This part keeps drips and dust out of a robot where a removable deck panel covers an opening in the shell's roof.

Interfaces, from the opening's centre:
- The opening is 322 x 140 mm, with 8 mm corner radii.
- Round it the roof has a seat 1 mm deep, 355 x 173 mm, with 4 mm corner radii.
- The panel's underside stands 2 mm above the seat's floor. That gap is set by six spacers, 5 mm in diameter, at x = −170, 0 and 170, y = ±79. They pass through 6.5 mm holes in the roof, which must be sealed as well.
- The panel comes off for service, and the seal must stay on the roof.
- The roof is 3 mm ABS and must not be pushed out of shape. Round the opening it lies on an 8 mm aluminium frame with the same opening, on which the spacers stand.
- Indoors, no washing down. 100 a year.

The seal has to close the large opening and six spacer holes at once. I cut it in one piece from self-adhesive closed-cell EPDM sponge. Strips would leave joints at the corners, and open-cell foam would soak up the drips.

The sheet is 3 mm thick, so the 2 mm gap squeezes it by a third. Soft sponge takes about 0.05 N/mm² for that, or some 800 N over its 15 700 mm². The thin ABS roof would bow under that by itself, but the frame beneath carries it. The spacers stop the screws from crushing the sponge further.

The outline is 354 x 172 mm, 0.5 mm inside the seat all round, so it drops in and the seat places it. The inside follows the opening, which leaves a band 16 mm wide. That is enough to surround each spacer: a 5 mm hole leaves 4.5 mm of sponge outside it and 6.5 mm inside. The adhesive holds the gasket to the roof when the panel is lifted.

The model, in CadQuery:

```python
"""Long gasket, at its free thickness. z = 0 is the seat's floor; the origin is in the robot's middle, so the opening's centre is at x = -76."""

import cadquery as cq

RAIL_LIFT = 4
LID_W = 174
LID_R = 4
LID_RIM = 17
LID_EDGE = 8
LIDS = {"long": (-76, 356, 3)}  # middle, length, screws a side
GASKET_T = 3
GASKET_INSET = 1
LID_SPACER = (3.2, 5, RAIL_LIFT)


def rounded_plate(middle, length, width, radius):
    return (
        cq.Workplane("XY", origin=(middle, 0, 0))
        .rect(length, width)
        .extrude(GASKET_T)
        .edges("|Z")
        .fillet(radius)
    )


def lid_outline(lid, inset):
    middle, length, _ = LIDS[lid]
    return rounded_plate(middle, length - 2 * inset, LID_W - 2 * inset, LID_R)


def hatch(lid):
    middle, length, _ = LIDS[lid]
    return rounded_plate(middle, length - 2 * LID_RIM, LID_W - 2 * LID_RIM, 8)


lid = "long"
middle, length, count = LIDS[lid]

gasket = (
    lid_outline(lid, GASKET_INSET)
    .cut(hatch(lid))
    .faces(">Z")
    .workplane(origin=(middle, 0, GASKET_T))
    .rarray((length - 2 * LID_EDGE) / (count - 1), LID_W - 2 * LID_EDGE, count, 2)
    .hole(LID_SPACER[1])
)

result = gasket
```
